The little finger of a disposable robot hand begins with a link in two halves that meet in its middle plane; design the right one. From the knuckle's centre, y runs along the link and x toward the pad. At y = 0 it turns by 90° between palm lugs that stand 1.85 to 4.9 mm from the middle plane, with 3.8 mm bores. At y = 39 the next link, 12.6 mm wide and 7 mm deep from its axis to the pad, turns by 110° on 7 mm trunnions, which stand out of its 3.4 mm tongue and end 3.6 mm from the middle plane. A brake pin locks that joint on the right with 0.16 N m: its teeth, 15° apart, 5.2 mm across and tapering by 12°, end at 4.8 mm, and its 1.4 mm stem at 8.3. A 1 mm string, 6.05 mm out, runs over the stem. A 1 mm tendon pulls 48 N in the middle plane, and needs over 4 mm of arm at the knuckle. A return band runs 2.9 mm behind the axes. Damp rooms; 1,000 a year.

Everything in this half faces the middle plane or the outside, so it moulds in PA6 without slides. Even the toothed brake seat comes off the core, since it narrows outward.

The half tongue is 1.7 mm thick, and a 3.6 mm pin runs on through the palm's lug, to 4.8 mm from the middle plane. For the tendon's arm, the 2.4 mm hub radius is drawn out by 1.5 mm toward the pad, and a 2.6 mm post opposite holds the tendon to it. The far joint bends past square, where the tendon would cross its axis, so a second post stands at x = 2, y = 30.4.

The string lies in a 1.2 mm groove under bridges at y = 15.5 and 36.2. The second is close to the stem, so the string rises steeply to it, and two horns, which reach 9.4 mm from the middle plane, keep it there.

Two pegs locate the left half. A hook holds it, 7.1 mm from root to catch; its 0.5 mm barb strains it by about 1.5%.

The model, in FreeCAD:

```python
"""Little first link right."""

import math

import FreeCAD as App
import Part
from FreeCAD import Vector

DRAFT, SLIGHT = 1, 0.6  # degrees, on outer walls, and on pockets, hook and window
TONGUE_R, TONGUE_T, SHOULDER, CHEEK_R, FORK = 4.6, 1.7, 4.9, 4.8, 1.85
TRUNNION_D, TRUNNION_TOP, KNUCKLE_PIN_D, PLAY = 7, 3.6, 3.6, 0.2
BORE_SHIFT = 0.08  # a cheek's bore lies so much beyond its teeth, and the cords draw the trunnion into line with them
HUB_R, CORD_ARM, CORD_WAY, KNUCKLE_CAM = 2.4, 2.9, 1.3, 1.5  # at the knuckle the hub is drawn out toward the pad
BAND_WAY = 1.8
BEAK_D, KNUCKLE_BEAK, GUIDE = 2.6, (4.55, 5.45), (2, -8.6)  # posts for the tendon; the guide stands before the far axis
STRING_FLOOR, STRING_WAY, KEEPER, KEEPER_L, NEAR_KEEPER = 5.5, 1.2, 6.7, 1.4, 2.8
HORN_TOP = 9.4  # two horns keep the string on the pin
CLUTCH_TIP, CLUTCH_ROOT, CLUTCH_TEETH, CLUTCH_PLAY, CLUTCH_TAPER = 5.2, 4, 24, 0.24, 12  # the play is on diameters
CLUTCH_DISC = 3.5
CLUTCH_FLOOR = 4.8
PIN_D = 1.4
SPINE = 4.7
LINK_WALL, SIDE_WALL, PEG_D, PEG_L, PEG_BOSS_D, PEG_PLAY = 1.2, 1.6, 2, 3, 3.8, 0.06
SNAP_T, SNAP_BARB, SNAP_CATCH, SNAP_NOSE, SNAP_RIB, LINK_HOOK_W = 1, 0.5, 2.4, 1.6, 1.2, 2.8
HALF, BACK, PAD, CORNER = 7.5, 5.2, 7.5, 2
SECOND_HALF, SECOND_PAD = 6.3, 7  # of the next link
LENGTH, BEND, PEGS, HOOK = 39, 110, (10.5, 25), 21
LUG_OUT = 4.9
Z = Vector(0, 0, 1)


def sin(angle):
    return math.sin(math.radians(angle))


def cos(angle):
    return math.cos(math.radians(angle))


def tan(angle):
    return math.tan(math.radians(angle))


def polygon(points, z):
    corners = [Vector(x, y, z) for x, y in points]
    return Part.makePolygon(corners + corners[:1])


def prism(points, start, end):
    return Part.Face(polygon(points, start)).extrude(Vector(0, 0, end - start))


def inset(points, distance):
    """A counterclockwise polygon with each side moved inward."""
    moved = []
    for before, (x, y), after in zip(points[-1:] + points[:-1], points, points[1:] + points[:1]):
        a = math.atan2(y - before[1], x - before[0])
        b = math.atan2(after[1] - y, after[0] - x)
        reach = distance / math.cos((b - a) / 2)
        moved.append((x - reach * math.sin((a + b) / 2), y + reach * math.cos((a + b) / 2)))
    return moved


def drafted(points, start, end, angle=DRAFT):
    """The counterclockwise polygon at height start, narrowing by the draft toward height end."""
    first = [Vector(x, y, start) for x, y in points]
    last = [Vector(x, y, end) for x, y in inset(points, abs(end - start) * tan(angle))]
    faces = [Part.Face(Part.makePolygon(ring + ring[:1])) for ring in (first, last)]
    for i in range(len(points)):
        faces.append(Part.Face(Part.makePolygon([first[i - 1], first[i], last[i], last[i - 1], first[i - 1]])))
    return Part.makeSolid(Part.makeShell(faces))


def span(x0, x1, y0, y1):
    return [(x0, y0), (x1, y0), (x1, y1), (x0, y1)]


def disc(d, place, start, end):
    return Part.makeCylinder(d / 2, end - start, Vector(place[0], place[1], start))


def teeth(tip_d, root_d, count, turn):
    return [(d / 2 * cos(180 * k / count + turn), d / 2 * sin(180 * k / count + turn))
            for k, d in enumerate((tip_d, root_d) * count)]


def peg(d, length):
    """A peg that hangs from z = 0, with its lead-in."""
    part = Part.makeCylinder(d / 2, length, Vector(0, 0, -length))
    return part.makeChamfer(0.3, [e for e in part.Edges if e.CenterOfMass.z < 0.01 - length])


def snap_window(width, top, bottom):
    """Where the mould reaches through the wall to a barb or to its rib, which lies at -y; a pin in it frees the hook"""
    return drafted(span(-width / 2 - 0.3, width / 2 + 0.3, -SNAP_RIB - 0.2, 0.2), top, bottom, SLIGHT)


def snap_hook(width, root, catch):
    """Hangs from z = root. A window then forms its barb, which points to -y and catches at z = -catch."""
    nose = catch + SNAP_NOSE
    hook = drafted(span(-width / 2, width / 2, -SNAP_BARB - 0.08, SNAP_T + 0.15), root + 0.1, -nose, SLIGHT)
    ramp = Part.makePolygon([Vector(-width, y, z) for y, z in (
        (-SNAP_BARB - 0.2, -catch), (0.4, -nose), (-SNAP_BARB - 0.2, -nose), (-SNAP_BARB - 0.2, -catch))])
    return hook.cut(Part.Face(ramp).extrude(Vector(2 * width, 0, 0)))


def swung(x, y, angle):
    """A point of a link after its joint has bent by angle."""
    return x * cos(angle) + y * sin(angle), y * cos(angle) - x * sin(angle)


def clutch_ring(z, play=0.0):
    """The teeth at height z of the joint. Their flanks lean by 5 degrees, too slightly for a torque to drive the pin out."""
    size = 1 + (play - 2 * (z - CLUTCH_DISC) * tan(CLUTCH_TAPER)) / CLUTCH_TIP
    return polygon(teeth(CLUTCH_TIP * size, CLUTCH_ROOT * size, CLUTCH_TEETH, 180 / CLUTCH_TEETH), z)


def cheek_seat():
    return Part.makeLoft([clutch_ring(z, CLUTCH_PLAY) for z in (TRUNNION_TOP + 0.1, CLUTCH_FLOOR)], True, True)


def link_bar(half, back, pad, corner, length):
    lean = half * sin(DRAFT)
    across = Part.makePolygon([Vector(-back, 0, 0), Vector(pad, 0, 0), Vector(pad - lean, 0, half),
                               Vector(lean - back, 0, half), Vector(-back, 0, 0)])
    bar = Part.Face(across).extrude(Vector(0, length, 0))
    return bar.makeFillet(corner, [e for e in bar.Edges if abs(e.CenterOfMass.z - half) < 0.01
                                   and abs(e.CenterOfMass.y - length / 2) < 0.01])


def link_outline():
    """Seen from the side: shoulder, cheek, and the notch that the next link bends into. The cheek's corner is still sharp."""
    stop = BEND + 1
    pad, back, clear = PAD + 1, -BACK - 1, SECOND_PAD + 0.1
    x0, y0 = swung(clear, clear, stop)
    x1, y1 = swung(CHEEK_R, CHEEK_R, stop)
    return [(back, SHOULDER), (SHOULDER - 0.2, SHOULDER), (pad, pad + 0.2),
            (pad, LENGTH + y0 + (pad - x0) / tan(stop)), (x0, LENGTH + y0), (x1, LENGTH + y1),
            (CHEEK_R * tan(stop / 2), LENGTH + CHEEK_R), (-2.6, LENGTH + CHEEK_R),
            (back, LENGTH + CHEEK_R + 2.6 + back)]


def link_tongue():
    r, top = TONGUE_R, SHOULDER + 1
    root = Part.Wire([
        Part.Arc(Vector(-r, 0, 0), Vector(0, -r, 0), Vector(r, 0, 0)).toShape(),
        Part.LineSegment(Vector(r, 0, 0), Vector(r, top, 0)).toShape(),
        Part.LineSegment(Vector(r, top, 0), Vector(-r, top, 0)).toShape(),
        Part.LineSegment(Vector(-r, top, 0), Vector(-r, 0, 0)).toShape()])
    tongue = Part.Face(root).extrude(Vector(0, 0, TONGUE_T))
    # a lobe covers cam and beak
    x, y = KNUCKLE_BEAK
    lobe = [(KNUCKLE_CAM, 0), (KNUCKLE_CAM + TONGUE_R - 0.6, -0.8), (x + BEAK_D / 2 + 0.75, y - 0.4), (x, y)]
    return tongue.multiFuse([
        disc(2 * TONGUE_R - 1, (KNUCKLE_CAM, 0), 0, TONGUE_T),
        disc(BEAK_D + 1.6, KNUCKLE_BEAK, 0, TONGUE_T),
        prism(lobe, 0, TONGUE_T)]).removeSplitter()


def link_skin():
    """The outside of a half link, with its tongue and the way of the brake string."""
    stop, height = BEND + 1, HALF + 1
    x, y = swung(0, 12, stop)
    sector = prism([(0, LENGTH), (x, LENGTH + y), (12, LENGTH + 12), (0, LENGTH + 12)], 0, height)
    cheek = Part.makeCone(CHEEK_R, CHEEK_R - height * tan(DRAFT), height, Vector(0, 0, 0), Z, stop)
    cheek.rotate(Vector(0, 0, 0), Z, 90 - stop)
    cheek.translate(Vector(0, LENGTH, 0))
    # a skirt covers the notch
    skirt = drafted([(2, LENGTH - 2.2), (2, LENGTH - 11), (6.4, LENGTH - 11), (6.4, LENGTH - 7), (3.5, LENGTH - 2.2)],
                    0, height)
    skin = drafted(link_outline(), 0, height).cut(sector).multiFuse([cheek, skirt]).removeSplitter()
    skin = skin.common(link_bar(HALF, BACK, PAD, CORNER, LENGTH + 10))
    skin = skin.fuse(link_tongue()).removeSplitter()
    skin = skin.fuse(peg(KNUCKLE_PIN_D, LUG_OUT - 0.1).mirror(Vector(0, 0, 0), Z)).removeSplitter()
    way = STRING_WAY / 2
    skin = skin.multiFuse([
        prism(span(way, way + 1, LENGTH - 2, LENGTH - 0.1), STRING_FLOOR, HORN_TOP),
        prism(span(-way - 1, -way, LENGTH - 2, LENGTH + 0.8), STRING_FLOOR, HORN_TOP)]).removeSplitter()
    fan = BEND + 15
    apex = (way, LENGTH - 0.1)
    groove = prism([(-way, SHOULDER - 1), (way, SHOULDER - 1), apex, (way + 8 * sin(fan), apex[1] + 8 * cos(fan)),
                    (9, LENGTH + 9), (-way, LENGTH + 9)], STRING_FLOOR, HORN_TOP)
    for y in keepers:
        groove = groove.cut(prism(span(-1, 1, y - KEEPER_L / 2, y + KEEPER_L / 2), STRING_FLOOR, HORN_TOP))
    return skin.cut(groove)


# Where a bridge holds the string in its groove. One stands close to the pin, so that the string rises steeply to it.
keepers = [LENGTH - NEAR_KEEPER, 15.5]
# The beak, and before a joint that bends past square a guide, without which the tendon would cross that joint's axis.
tendon_posts = [KNUCKLE_BEAK, (GUIDE[0], LENGTH + GUIDE[1])]

inner_half = HALF - SIDE_WALL
top = inner_half + 1
room = drafted(inset(link_outline(), LINK_WALL), 0, top, SLIGHT)
walls = [span(-9, 9, LENGTH - TONGUE_R, LENGTH + 9)]
walls += [span(-9, 9, y - 0.5, y + 0.5) for y in PEGS]
walls += [span(-9, 9, HOOK - SNAP_RIB, HOOK)]
for wall in walls:
    room = room.cut(drafted(wall, 0, top, -SLIGHT))
bosses = [(PEG_BOSS_D, (0, y)) for y in PEGS] + [(BEAK_D + 1.4, post) for post in tendon_posts]
for d, (x, y) in bosses:
    room = room.cut(Part.makeCone(d / 2, d / 2 + top * tan(SLIGHT), top, Vector(x, y, 0)))
room = room.common(link_bar(inner_half, BACK - LINK_WALL, PAD - LINK_WALL, CORNER - LINK_WALL, LENGTH + 10))
# a spine behind the string's groove
room = room.cut(prism(span(-1.5, 1.5, 0, LENGTH), SPINE, HALF))

# The tendon passes between hub and beak, the return band behind the hub.
deep = CORD_WAY / 2
ways = [prism(span(CORD_ARM - CORD_WAY / 2, CORD_ARM + CORD_WAY / 2, 0, LENGTH), 0, deep)]
ways += [disc(BEAK_D + 2 * CORD_WAY, post, 0, deep) for post in tendon_posts]
for y in PEGS:  # it slides on the pegs' round bosses
    ways.append(prism(span(0, CORD_ARM, y - 0.5, y + 0.5), 0, deep).cut(disc(PEG_BOSS_D, (0, y), 0, deep)))
cord_ways = prism(span(-6, 7, -6, SHOULDER), 0, deep).multiFuse(ways).removeSplitter()
hub = Part.Wire([
    Part.Arc(Vector(0, HUB_R, 0), Vector(-HUB_R, 0, 0), Vector(0, -HUB_R, 0)).toShape(),
    Part.LineSegment(Vector(0, -HUB_R, 0), Vector(KNUCKLE_CAM, -HUB_R, 0)).toShape(),
    Part.Arc(Vector(KNUCKLE_CAM, -HUB_R, 0), Vector(KNUCKLE_CAM + HUB_R, 0, 0), Vector(KNUCKLE_CAM, HUB_R, 0)).toShape(),
    Part.LineSegment(Vector(KNUCKLE_CAM, HUB_R, 0), Vector(0, HUB_R, 0)).toShape()])
cord_ways = cord_ways.cut(Part.Face(hub).extrude(Vector(0, 0, deep)))

half = link_skin().cut(room).cut(cord_ways)
half = half.cut(prism(span(-CORD_ARM - CORD_WAY / 2, CORD_WAY / 2 - CORD_ARM, SHOULDER - 0.1, LENGTH), 0, BAND_WAY / 2))
way = STRING_WAY / 2
for y in keepers:
    half = half.cut(prism(span(-way, way, y - KEEPER_L / 2, y + KEEPER_L / 2), TRUNNION_TOP, KEEPER))

stop, clear = BEND + 1, SECOND_PAD + 0.4
half = half.cut(prism(span(-9, 9, LENGTH - SHOULDER, LENGTH + 9), 0, FORK))
half = half.cut(prism(span(-1.7, 9, LENGTH - 6.6, LENGTH), 0, FORK))
swing = [swung(x, y, stop) for x, y in ((0.8, 4.5), (4.95, 4.5), (clear, clear - 0.45), (clear, 14), (0.8, 14))]
half = half.cut(drafted([(x, LENGTH + y) for x, y in swing], 0, SECOND_HALF + PLAY))
half = half.cut(disc(TRUNNION_D + PLAY, (0, LENGTH + BORE_SHIFT), 0, TRUNNION_TOP + 0.1))
half = half.cut(cheek_seat().translated(Vector(0, LENGTH, 0)))
half = half.cut(disc(PIN_D + PLAY, (0, LENGTH), 0, HORN_TOP))

# Each post is whole on the right half, so that no seam lies under the tendon; the left half backs the beak's end.
for x, y in tendon_posts:
    half = half.fuse(peg(BEAK_D, CORD_WAY + 0.35).translated(Vector(x, y, CORD_WAY / 2)))
for y in PEGS:
    half = half.fuse(peg(PEG_D - PEG_PLAY, PEG_L).translated(Vector(0, y, 0)))
half = half.fuse(snap_hook(LINK_HOOK_W, SPINE, SNAP_CATCH).translated(Vector(0, HOOK, 0))).removeSplitter()
half = half.cut(snap_window(LINK_HOOK_W, HALF + 0.1, -SNAP_CATCH).translated(Vector(0, HOOK, 0)))

result = half.removeSplitter()
Part.show(result)
```
